Two handle scales of a razor, with a spacer between them, are held at the butt by a two-piece fastener that is pressed together. This is the receiving half.

Heights are from the seat under this part's head, in mm:

- The seat is 4.2 across and 0.8 deep, and the head must end flush with the wood.
- A 2.6 hole runs through the stack to the opposite seat at 11.5.
- The mating pin is knurled and 1.72 in diameter. It comes from the opposite seat and ends at 5.5, with a 0.2 chamfer.
- The slot between the scales lies from 4.2 to 7.3.

It keeps the scales in line while the glue sets. If the glue fails, it may take the holder's 30 N closing force sideways. It gets wet and must not rust. We need 50,000 a year.

It must grip the pin, locate three pieces of wood and carry 30 N in shear.

Brass doesn't rust and stretches over the pin without cracking. The tube is cold headed: one blow extrudes the bore and the next flattens the head, with no cutting.

The shank is 2.5 mm, a close fit in the 2.6 mm hole. It is 9.5 mm long and so ends 2.0 mm below the opposite seat, where the pin's head can't meet it. The 1.7 mm bore gives 0.02 mm of interference. It is 5 mm deep, just under three diameters, which suits extrusion. The pin enters by 4 mm and stops 1 mm short of the bottom, so its head can seat fully.

The wall is 0.4 mm. In the slot the hollow section has 2.64 mm², so 30 N gives 11 MPa.

The head is 4 mm across and 0.8 mm high, to fill its seat flush, with a 0.2 mm rounded edge.

The model, in CadQuery:

```python
"""Rivet tube, drawn head up: the brief's heights run downwards from z = 0, the seat under the head."""

import cadquery as cq

RIVET_HEAD_D, RIVET_HEAD_H, HEAD_ROUND = 4, 0.8, 0.2
TUBE_D, TUBE_L, TUBE_BORE, TUBE_DEPTH = 2.5, 9.5, 1.7, 5  # two-part press rivet


def headed(head_d, head_h, shank_d, shank_l):
    """A flat head above z = 0 and a shank below it."""
    head = cq.Workplane("XY").circle(head_d / 2).extrude(head_h).faces(">Z").edges().fillet(HEAD_ROUND)
    shank = cq.Workplane("XY").circle(shank_d / 2).extrude(-shank_l)
    return head.union(shank)


bore = cq.Workplane("XY", origin=(0, 0, -TUBE_L)).circle(TUBE_BORE / 2).extrude(TUBE_DEPTH)

result = headed(RIVET_HEAD_D, RIVET_HEAD_H, TUBE_D, TUBE_L).cut(bore)
```
